A crossed-roller bearing carries a robot's tool flange. Its outer ring sits in an aluminium wrist casting and must be held down without any play.

Heights from the outer ring's front face, forward positive:
- Outer ring: 57.6 to 70 mm across. The inner ring inside it turns.
- Casting: face at −0.2, with six M3 threads on a 79 circle, in a round recess of 90.2 mm.
- A 54 mm rotating collar passes through the middle.
- An 87 mm gear turns above, from +7. Screw heads must stay clear of it.
- Load: 4 kg carried 81 mm ahead of the bearing's middle, and 363 N from the gear's teeth 16 mm ahead of it; 9 N m in all.
- The clamp must be sure to grip the bearing before it meets the casting.
- 800 a year, running in grease.

Height is scarce: 7 mm up to the gear, and an M3 head takes 3. A flat ring 3 mm thick leaves 1 mm free above the heads.

The load itself is light. 9 N m tips the 70 mm ring with about 4 × 9/0.07 = 510 N at its edge, which six M3 screws hold easily. What matters is where the ring presses. Its 61 mm bore clears the rotating collar by 3.5 mm all round and stays off the inner ring. It bears on the outer ring from 61 to 70 mm. Since the casting lies 0.2 mm lower, the screws' force goes into the bearing first.

The outside is 89.8 mm, a loose fit in the recess, because the ring has nothing to centre. Six 3.4 mm holes match the threads.

The screws stand 4.5 mm outside the bearing's edge, so they tip the ring over it as they are tightened. The rim comes down through the 0.2 mm and meets the casting at about 5 kN in all, or 800 N a screw. By then the bearing is held with nearly ten times the 510 N, so C45 is stiff enough in so thin a section. The ring is turned from tube and drilled in a jig.

The part in CadQuery (millimetres):

```python
"""J6 clamp ring. It lies about z, with forward as +z; the outer ring's front face, from which the brief measures, is at z = 194."""

import cadquery as cq

CLEARANCE = {3: 3.4, 4: 4.5, 5: 5.5, 6: 6.6, 8: 9, 10: 11, 12: 13.5, 16: 18}

J6_BEARING_FRONT = 194
J6_CLAMP_D = 89.8

J6_CLAMP_RING = (
    cq.Workplane("XY", origin=(0, 0, J6_BEARING_FRONT))
    .circle(J6_CLAMP_D / 2)
    .circle(61 / 2)
    .extrude(3)
    .faces("|Z")
    .edges()
    .chamfer(0.3)
)

result = (
    J6_CLAMP_RING.faces(">Z")
    .workplane(origin=(0, 0, J6_BEARING_FRONT + 3))
    .polarArray(79 / 2, 0, 360, 6)
    .hole(CLEARANCE[3])
)
```
